This part is the base of a spraying drone's body and joins its four arms; 300 are needed a year. Datum is its upper floor face at the centre, with x and y along the arms and u, v turned 45° from them. Each 30 mm arm tube lies 17.5 above the floor in clamps 46 wide, at radius 80 and 121, with M3 bolts 18.5 to each side and an M3 screw on the axis. The bolts also hold a 2 mm laminate deck on top of the clamps, 35 above the floor. An arm lifts with 76 N at radius 550.

A cover with an outline of 260 across the arms and 232 across u and v rests on foam 5.5 above the floor. M3 screws hold a board at x, y = ±32, cover posts at u -92, v 22 and each quarter turn, and a bracket at u -89.5, v -10 and -38. Battery leads pass at u -14, v ±7.5, hoses at (47.5, 7) and (7, -47.5), and a 10 mm socket sits at u 14, v -94. Clinch nuts sit at u -62, v ±17.5 and at (-3, 17) and (17, 17). It gets wet with spray.

Each outer clamp pulls up with 76 x 470 / 41 = 871 N, so the floor has to be stiff where the arms sit, yet light. I mill it from 7 mm of 6061 and anodise it; 300 a year don't repay a casting tool.

The floor is 1.5 mm thick. Each arm gets a flat seat 47 wide that runs out through the rim. The walls beside the seats carry on as ribs, 2 wide and 3 high, right across the tray and cross in the middle, so opposite arms brace each other, but only together with the deck. Across the middle, floor and ribs have a section modulus of 38 mm³; alone, an arm's 76 x 550 = 41,800 N mm would load them with 41,800 / 38 = 1,100 MPa, and 6061-T6 yields at about 276. With the deck bolted on, the floor is pulled and the deck pressed, 36.75 apart, with 41,800 / 36.75 = 1,137 N each. The floor bears that with 1,137 / (47 x 1.5) = 16 MPa, but the laminate deck doesn't. Between the inner clamps it is 160 long and about 100 wide beside its windows, so its second moment is 100 x 2³ / 12 = 67 mm⁴. With a modulus of about 7,000 MPa it buckles at 4π² x 7,000 x 67 / 160² = 720 N, even if the clamps hold its ends stiffly. The deck must be made of 2 mm 6061 instead, which takes π² x 69,000 x 67 / 160² = 1,780 N even with hinged ends. The craft must never fly without that deck. Pocket corners have a 4.5 mm radius for the cutter.

A rim 3.5 wide stands up to 7 mm for the cover's foam. The lower long edges are bevelled, 8 wide at 30°. The deep pockets stop 107 from the centre: carried on to the rim at 112.5, a 1.5 mm floor would break through the bevel, which is 2.6 high there.

Screws get 3.4 mm holes, the clinch nuts 4.2, the hoses 8 and the battery leads 10 for their rubber grommets.

The part in FreeCAD (millimetres):

```python
"""Centre tray. Here z = 0 is its underside, 1.5 below the datum on the floor's upper face."""

import FreeCAD as App
import Part
from FreeCAD import Vector
from math import cos, radians, sin, sqrt, tan

M3_CLEAR = 3.4
BODY_ARM, BODY_SIDE, BODY_CORNER = 130, 116, 8
TRAY_H, TRAY_FLOOR = 7, 1.5
TRAY_RIM, TRAY_LEDGE, TRAY_FLOOR_SIDE = 3.5, 4.5, 107
TRAY_BEVEL, TRAY_BEVEL_ANGLE = 8, 30
TRAY_RIB, TRAY_CELL_R, TRAY_BREAK = 2, 4.5, 0.3
ARM_SLOT_W = 47
POST_AT = (-92, 22)
CLAMP_X = (80, 121)
CLAMP_BOLT_Y = 18.5
BOARD_HOLE_AT = 32
HOSE_HOLE_AT, HOSE_HOLE_D, LEAD_HOLE_D = (47.5, 7), 8, 10
TEE_HOLE_AT = 10
CLINCH_HOLE_D = 4.2
TEE_AT = (HOSE_HOLE_AT[1], HOSE_HOLE_AT[1])
TANK_TURN = 45
SOCKET_Y = -24
UPRIGHT_X = -101.5
UPRIGHT_HOLE_X = 12
UPRIGHT_HOLE_Y = 14
INLET_MOUTH_X = -80
INLET_PIN_Y = 7.5
INLET_LUG_AT = (18, 17.5)
LEAD_HOLE_X = -14
PUMP_SOCKET_AT, PUMP_SOCKET_HOLE_D = (14, -94), 10.2  # M8 A, three poles
QUARTERS = (0, 90, 180, 270)
UP = Vector(0, 0, 1)


def turned(point, degrees):
    """A point turned about the upright axis."""
    c, s = cos(radians(degrees)), sin(radians(degrees))
    return (point[0] * c - point[1] * s, point[0] * s + point[1] * c)


def rounded(points, radius):
    """A convex polygon's face on z = 0, with its corners rounded."""
    corners = [Vector(x, y, 0) for x, y in points]
    arcs = []
    for i, corner in enumerate(corners):
        back = (corners[i - 1] - corner).normalize()
        ahead = (corners[(i + 1) % len(corners)] - corner).normalize()
        half_angle = back.getAngle(ahead) / 2
        inward = (back + ahead).normalize()
        reach = radius / tan(half_angle)
        middle = corner + inward * (radius / sin(half_angle) - radius)
        arcs.append((corner + back * reach, middle, corner + ahead * reach))
    edges = []
    for i, (start, middle, end) in enumerate(arcs):
        edges.append(Part.Arc(start, middle, end).toShape())
        edges.append(Part.LineSegment(end, arcs[(i + 1) % len(arcs)][0]).toShape())
    return Part.Face(Part.Wire(edges))


def octagon(arm, side, corner):
    """The body's outline, with its arm faces on x and y."""
    half = side * sqrt(2) - arm
    return rounded([turned((arm, y), a) for a in QUARTERS for y in (-half, half)], corner)


def section(points, reach, degrees):
    """A closed outline through these points, run out both ways for a cut along an edge."""
    outline = [Vector(x, -reach, z) for x, z in points]
    face = Part.Face(Part.makePolygon(outline + outline[:1]))
    return face.extrude(Vector(0, 2 * reach, 0)).rotated(Vector(0, 0, 0), UP, degrees)


def holes(points, diameter):
    """Cylinders through the whole tray at these points."""
    return [Part.makeCylinder(diameter / 2, TRAY_H + 2, Vector(x, y, -1)) for x, y in points]


CLAMP_BOLTS = [turned((x, y), a) for a in QUARTERS for x in CLAMP_X for y in (-CLAMP_BOLT_Y, CLAMP_BOLT_Y)]
BOARD_HOLES = [turned((BOARD_HOLE_AT, BOARD_HOLE_AT), a) for a in QUARTERS]
POSTS = [turned(POST_AT, TANK_TURN + a) for a in QUARTERS]
ROOT_PEGS = [turned((x, 0), a) for a in QUARTERS for x in CLAMP_X]
SPRAY_ARMS = (0, 3)
HOSE_HOLES = [turned(HOSE_HOLE_AT, QUARTERS[k]) for k in SPRAY_ARMS]
TEE_HOLES = [(TEE_AT[0] + x, TEE_AT[1] + TEE_HOLE_AT) for x in (-TEE_HOLE_AT, TEE_HOLE_AT)]
UPRIGHT_HOLES = [turned((UPRIGHT_X + UPRIGHT_HOLE_X, SOCKET_Y + y), TANK_TURN) for y in (-UPRIGHT_HOLE_Y, UPRIGHT_HOLE_Y)]
INLET_HOLES, LEAD_HOLES = ([turned((x, side * y), TANK_TURN) for side in (-1, 1)] for x, y in ((INLET_MOUTH_X + INLET_LUG_AT[0], INLET_LUG_AT[1]), (LEAD_HOLE_X, INLET_PIN_Y)))
PUMP_SOCKET_HOLE = turned(PUMP_SOCKET_AT, TANK_TURN)
TRAY_HOLES = CLAMP_BOLTS + ROOT_PEGS + BOARD_HOLES + POSTS + UPRIGHT_HOLES


def tray_floor():
    """The sunk floor: a seat for each arm, which runs out through the rim, and five cells. The seats' walls run on as ribs and cross in the middle."""
    inner = ARM_SLOT_W / 2
    outer = inner + TRAY_RIB
    end = BODY_ARM + ARM_SLOT_W / 2
    tip = TRAY_FLOOR_SIDE * sqrt(2) - outer
    middle = [(-inner, -inner), (inner, -inner), (inner, inner), (-inner, inner)]
    seat = [(outer, -inner), (end, -inner), (end, inner), (outer, inner)]
    cell = [(outer, outer), (tip, outer), (outer, tip)]
    outlines = [middle]
    for a in QUARTERS:
        outlines += [[turned(p, a) for p in seat], [turned(p, a) for p in cell]]
    return [rounded(outline, TRAY_CELL_R) for outline in outlines]


rise = TRAY_BEVEL * tan(radians(TRAY_BEVEL_ANGLE))
tray = octagon(BODY_ARM, BODY_SIDE, BODY_CORNER).extrude(UP * TRAY_H)
for a in QUARTERS:
    bevel = section([(BODY_SIDE - TRAY_BEVEL, 0), (BODY_SIDE + TRAY_BEVEL, 0), (BODY_SIDE + TRAY_BEVEL, 2 * rise)], BODY_SIDE, TANK_TURN + a)
    tray = tray.cut(bevel)
    edge = section([(BODY_ARM - TRAY_BREAK, 0), (BODY_ARM + TRAY_BREAK, 0), (BODY_ARM + TRAY_BREAK, 2 * TRAY_BREAK)], ARM_SLOT_W, a)
    tray = tray.cut(edge)

ledge = octagon(BODY_ARM - TRAY_RIM, BODY_SIDE - TRAY_RIM, BODY_CORNER - TRAY_RIM)
tray = tray.cut(ledge.translated(UP * TRAY_LEDGE).extrude(UP * TRAY_H))
tray = tray.cut([face.translated(UP * TRAY_FLOOR).extrude(UP * TRAY_H) for face in tray_floor()])
tray = tray.removeSplitter()

seat_ends = [
    e for e in tray.Edges
    if abs(e.CenterOfMass.z - TRAY_FLOOR) < 0.01
    and max(abs(e.CenterOfMass.x), abs(e.CenterOfMass.y)) > BODY_ARM - 0.01
]
tray = tray.makeChamfer(TRAY_BREAK, seat_ends)

tray = tray.cut(
    holes(TRAY_HOLES, M3_CLEAR)
    + holes(TEE_HOLES + INLET_HOLES, CLINCH_HOLE_D)
    + holes(HOSE_HOLES, HOSE_HOLE_D)
    + holes(LEAD_HOLES, LEAD_HOLE_D)
    + holes([PUMP_SOCKET_HOLE], PUMP_SOCKET_HOLE_D)
)

result = tray
Part.show(result)
```
